Work table for a small moving-table router. It carries 2 kg of work under the cutter. Positions are (across, back) in mm from the table's centre.

- Must support 180 mm of the cutter's 190 mm fore-and-aft reach, which runs from 90.5 mm in front of the centre to 99.5 mm behind it. The gantry legs stand 360 mm apart.
- The cutter can come down to 16 mm above the table's underside.
- Work clamps need anchoring anywhere across the table. Their M6 bolts have a 7.7 mm square neck and a head 16 x 7.7 x 3 mm.
- Below, four bearing blocks take M5 screws at (±75, 0), (±115, 0), (±75, 45) and (±115, 45); a nut block takes two at (±17.5, 0). Each block has a tongue 8 mm wide and 1.5 mm high that squares it. The blocks must be free to shift sideways until they line up with their rods.
- Cutting force: 20 N down, out to the front edge.
- 10,000 a year.

Clamps that fix anywhere and blocks that shift sideways both call for slots running across the table. An extruded 6063-T6 profile, 180 x 15 mm, has them on both faces, so the only cut is a saw cut at 280 mm. That leaves 40 mm to each gantry leg.

The top has four slots at 45 mm pitch with 8 mm mouths, which stop the clamp bolts' square necks from turning. The underside has three slots, set half a pitch away from those above so that both fit in 15 mm. Their 8.2 mm mouths guide the blocks' tongues.

The weakest places are the 2.2 mm webs at the slots. With 20 N at the front edge, 90 mm from the first row of screws, the moment at the middle slot is 1,800 N mm. If a third of the length carries it, the stress is 1,800 / (93 x 2.2² / 6) = 24 MPa, well within 6063-T6.

The model, in CadQuery:

```python
"""Bed."""

import cadquery as cq

PROFILE_BLEND = 0.4
BED_LENGTH, BED_WIDTH, BED_THICK, BED_PITCH = 280, 180, 15, 45
BED_TOP_SLOT = [(4, 15), (4, 11.2), (7.5, 11.2), (10, 12.8), (13, 12.8), (13, 11), (8, 5.5), (4.5, 5.5), (3.5, 2.2)]  # across the slot, above the underside
BED_UNDER_SLOT = [(4.1, 0), (4.1, 2), (11.4, 2), (11.4, 5.5), (7, 10.3), (4.5, 10.3), (3.5, 12.8)]
BED_EDGE_SLOT = [(0, 4.4), (1.8, 4.4), (1.8, 2.2), (9, 2.2), (9, 7.5), (6.8, 10.3), (6.8, 12.8), (1.8, 12.8), (1.8, 10.6), (0, 10.6)]  # in from the edge


def rounded(corners, radius):
    """A sketch from (x, y) corners, all blended with one radius."""
    return cq.Sketch().polygon([*corners, corners[0]]).vertices().fillet(radius).reset()


def both_sides(half):
    """A slot's outline from its one flank."""
    return [(-a, b) for a, b in half] + half[::-1]


def bed_outline():
    """Corners (y, z) of the bed: three slots below, four on top and one in each edge."""
    edge = BED_WIDTH / 2
    corners = [(-edge, 0), *[(n * BED_PITCH + a, z) for n in (-1, 0, 1) for a, z in both_sides(BED_UNDER_SLOT)], (edge, 0)]
    corners += [*[(edge - a, z) for a, z in BED_EDGE_SLOT], (edge, BED_THICK)]
    corners += [(n * BED_PITCH - a, z) for n in (1.5, 0.5, -0.5, -1.5) for a, z in both_sides(BED_TOP_SLOT)]
    corners += [(-edge, BED_THICK), *[(a - edge, z) for a, z in BED_EDGE_SLOT[::-1]]]
    return corners


bed = (
    cq.Workplane("YZ", origin=(-BED_LENGTH / 2, 0, 0))
    .placeSketch(rounded(bed_outline(), PROFILE_BLEND))
    .extrude(BED_LENGTH)
)

result = bed
```
